A pair of these carries the sliding idler of a tracked patrol robot. Each sits in a 14 mm reamed hole through a steel slider 32 mm long, and runs in two plastic bushes of 14 mm bore in a fixed block. Taking the slider's rear face as zero, the bushes' outer faces lie 14 mm and 80 mm behind it at ride height. From there the slider moves 14 mm back and 22 mm ahead, and must not leave the block. When the robot hits a post, 4,300 N push the idler back, 64 mm to one side of the plane of the two rods. Grit and water get at the running surface. The yearly number is 240.

The collision decides the material. 4,300 N x 64 mm is 275 N m, half of it for each rod, and on a running diameter of 13.92 mm that makes about 520 MPa. Stainless 420, turned, hardened and ground, bears it, and gives the bushes a hard face that does not rust.

I keep the step where the rod leaves the slider to 0.06 mm a side, since that is the most stressed section. The seat is 14.04 mm for a press fit of 0.04 mm, and the rest is 13.92 mm, which runs with 0.08 mm of play. The seat is 31 mm long, 1 mm short of the slider's far face.

A groove for an E-clip begins at 102 mm: 80 mm to the rear bush and 22 mm of travel. There the clip ends the forward stroke. The groove weakens only the far end, where nothing bends the rod.

The model, in CadQuery:

```python
"""Guide rod."""

import cadquery as cq

LEAD_IN = 0.5
PIN_PRESS = 0.04  # of a ground pin in a reamed hole
IDLER = (429, 242)
TENSION, RECOIL = (-12, 22), 14
GUIDE_PLAY = 0.08
GUIDE_BUSH = (14, 16, 12, 22, 1)
SLIDER_L = 32
SLIDER_X = IDLER[0] - SLIDER_L / 2
JACK_BLOCK = (110, 35, 64)
JACK_X = SLIDER_X - RECOIL - GUIDE_BUSH[4] - JACK_BLOCK[2]  # the block's rear face
GUIDE_L = SLIDER_X - JACK_X + GUIDE_BUSH[4] + TENSION[1]  # from the slider to the clip that ends its travel

E_CLIPS = {5: (11, 0.7), 6: (12, 0.7), 8: (16, 1), 10: (20, 1.2)}  # DIN 6799, by groove: outside, thickness

diameter = GUIDE_BUSH[0] - GUIDE_PLAY
groove = 10
groove_width = E_CLIPS[groove][1] + 0.05

rod = (
    cq.Workplane("XY", origin=(0, 0, 1 - SLIDER_L))
    .circle((GUIDE_BUSH[0] + PIN_PRESS) / 2)  # pressed into the slider
    .extrude(SLIDER_L - 1)
    .faces("<Z").edges().chamfer(LEAD_IN)
    .faces(">Z").workplane()
    .circle(diameter / 2).extrude(GUIDE_L)
    .faces(">Z").workplane()
    .circle(groove / 2).extrude(groove_width)
    .faces(">Z").workplane()
    .circle(diameter / 2).extrude(3 - groove_width)
    .faces(">Z").edges().chamfer(LEAD_IN)
)

result = rod
```
